An electronics pack of about 8 g rides on a soft saddle on an insect's back. Design what joins the two.

- Saddle: a flat top, 18 × 12 mm with 1 mm corner radii, of elastic resin. Its centre is the datum.
- Pack: the flat underside of a circuit board, larger than the saddle on all sides.
- On that underside lie the two ends of a tape 0.1 mm thick. They start at y = ±5.7 mm and run outward, so they reach over the saddle's edge and must not be pinched there.
- The joint is made by pressing, without heat, on a live animal. It must hold in any attitude, also upside down.
- Dry surroundings, warm sun.
- Yearly number: 20.

Both faces are flat and the joint must be cold, so double-sided foam tape does it in one press. The weight is 0.08 N on 187 mm², about 0.4 kPa, so the size follows from the neighbours rather than from strength.

At 11 mm wide it leaves 0.2 mm to each of the tape ends on the board. At 17 mm long it stays 0.5 mm inside the saddle at front and rear, and it does the same at the sides, which allows for a slightly crooked placing. The foam is 0.5 mm thick. That keeps the saddle's edge 0.4 mm clear of the 0.1 mm tape ends, and lets the joint follow a board that is not quite flat.

The corners have 0.5 mm radii. It is laser cut from sheet with its liners on.

The model, in CadQuery:

```python
"""Mounting tape."""

import cadquery as cq

MOUNT_TAPE = (17, 11, 0.5)


def cut_pad(length, width, thick, corner=0.5):
    return (
        cq.Workplane("XY")
        .rect(length, width)
        .extrude(thick)
        .edges("|Z")
        .fillet(corner)
    )


result = cut_pad(*MOUNT_TAPE)
```
